Three push-buttons below an instrument's display are pressed a few times a year, with the cover off. Each one passes a finger's push to a small switch on the circuit board. Datum: the board's face, heights toward the user.

- Switch: round button 3.5 mm across, its top at height 7; it moves 0.25 mm at 1.6 N and springs back.
- Faceplate: from height 8 to 9.5, fitted after the buttons. Square openings of 9.5 mm with 1.5 mm corner radius, 12 mm apart.
- The button must not fall out through the faceplate, turn, or slip off its switch in any position of the instrument.
- It should stand slightly proud, at most 1.5 mm.
- Dry, closed housing outdoors, -20 to 60 °C.
- Three per instrument: 9,000 a year.

With 9,000 a year a small mould is justified, and ABS takes a clean surface and bears the few newtons of a finger. All sides taper one degree toward the front, so the key leaves the mould in one pull.

The head is 9 mm square, with 0.25 mm of play all round in its opening, and the square keeps it from turning. It ends at height 10, half a millimetre proud, and still stands out when pressed by 0.25 mm.

A flange of 11 x 11.4 mm stays behind the plate. Neighbouring flanges keep 1 mm apart. Between flange and plate there is 0.5 mm of play, so the plate never presses the switch.

At the back a round socket 0.8 mm deep fits over the switch's button. If the key drops forward by its whole play, 0.3 mm still overlaps and it can't slip off.

The part in CadQuery (millimetres):

```python
"""Key. z = 0 is the top of the switch's button, at height 7 over the board; z points toward the user."""

import cadquery as cq

SHORT_STANDOFF = 8
KEY_W = 9
KEY_H = 3
SWITCH_H = 7
KEY_SOCKET, KEY_PLAY = 0.8, 0.5

flange = SHORT_STANDOFF - SWITCH_H - KEY_PLAY

# the flange keeps it behind the faceplate
flange_outline = cq.Sketch().rect(KEY_W + 2, KEY_W + 2.4).vertices().fillet(1.5)
key_outline = cq.Sketch().rect(KEY_W, KEY_W).vertices().fillet(1.3)

# takes the switch's button
socket = cq.Solid.makeCone(2.1, 2, KEY_SOCKET, pnt=cq.Vector(0, 0, -KEY_SOCKET))

cap = (
    cq.Workplane("XY")
    .workplane(offset=flange)
    .placeSketch(key_outline)
    .extrude(KEY_H - flange, taper=1)
)

key = (
    cq.Workplane("XY")
    .workplane(offset=-KEY_SOCKET)
    .placeSketch(flange_outline)
    .extrude(KEY_SOCKET + flange, taper=1)
    .cut(cq.Workplane(obj=socket))
    .union(cap)
    .faces(">Z")
    .edges()
    .fillet(0.4)
)

result = key
```
